Inside a press's pressure booster, a 20 mm plunger dives through a seal and traps oil below it. This part keeps that seal in its pocket from below, and must let plunger and oil through.

Depths are from the lower face of the aluminium block that holds it. The hole there has an M36 x 1.5 thread for 10.5 mm, then is 34.5 mm across down to a flat floor at 13 mm. In the floor is the seal's pocket, 28 mm wide and 7.5 mm deep. It holds a cup 5 mm high and a backup ring of 1.5 mm, which need a little free height.

The press piston comes up against the block's lower face, so nothing may stand out of the hole. Oil surrounds the part at up to 112 bar, equal on all sides. Only the seal pushes on it, with 7 bar from above at most. The plunger's chromed surface must not be scored. We use 300 a year.

A threaded ring is enough, since the load is small: 7 bar on the seal, between 28 and 20 mm, gives 0.7 x 302 = 210 N.

It is turned from CuSn12 bronze, which will not score the plunger if the two touch. The bore is 21 mm, so the plunger has 0.5 mm a side, and the ring still covers 3.5 mm of the seal's width all round.

The ring seats on the hole's floor and not on the seal, which keeps 1 mm of free height. The full thread in the block ends before that floor, so the ring has a plain nose, 33.5 mm across and 6 mm long, and its own thread only behind it.

Overall it is 12.5 mm long and ends 0.5 mm inside the block's face, clear of the piston. Two 3 mm holes, 27.5 mm apart, take a pin spanner and add no height.

The part in FreeCAD (millimetres):

```python
"""Seal retainer. Holds the high-pressure seal from below; z = 0 is the end that seats"""

import FreeCAD as App
import Part
from FreeCAD import Vector

M36 = 36  # major diameter
EDGE = 1
RETAINER_PINS = (27.5, 3, 4)  # apart, d, deep; for pin spanners
RETAINER_H = 12.5
RETAINER_BORE = 21
RETAINER_NOSE_D = 33.5
RETAINER_NOSE = 6


def round_bar(d, z0, z1):
    return Part.makeCylinder(d / 2, z1 - z0, Vector(0, 0, z0))


def drill(at, d, depth):
    """A hole that ends in the point of a 118 degree drill."""
    hole = Part.makeCylinder(d / 2, depth, at)
    point = Part.makeCone(d / 2, 0, 0.3 * d, at + Vector(0, 0, depth))
    return hole.fuse(point)


def pin_holes(pins, z):
    apart, d, deep = pins
    return [drill(Vector(side * apart / 2, 0, z), d, deep) for side in (-1, 1)]


retainer = round_bar(M36, -RETAINER_H, -RETAINER_NOSE)
retainer = retainer.makeChamfer(EDGE, [e for e in retainer.Edges if isinstance(e.Curve, Part.Circle)])
retainer = retainer.fuse(round_bar(RETAINER_NOSE_D, -RETAINER_H, 0)).removeSplitter()
retainer = retainer.cut(round_bar(RETAINER_BORE, -RETAINER_H, 0))
for hole in pin_holes(RETAINER_PINS, -RETAINER_H):
    retainer = retainer.cut(hole)

result = retainer
Part.show(result)
```
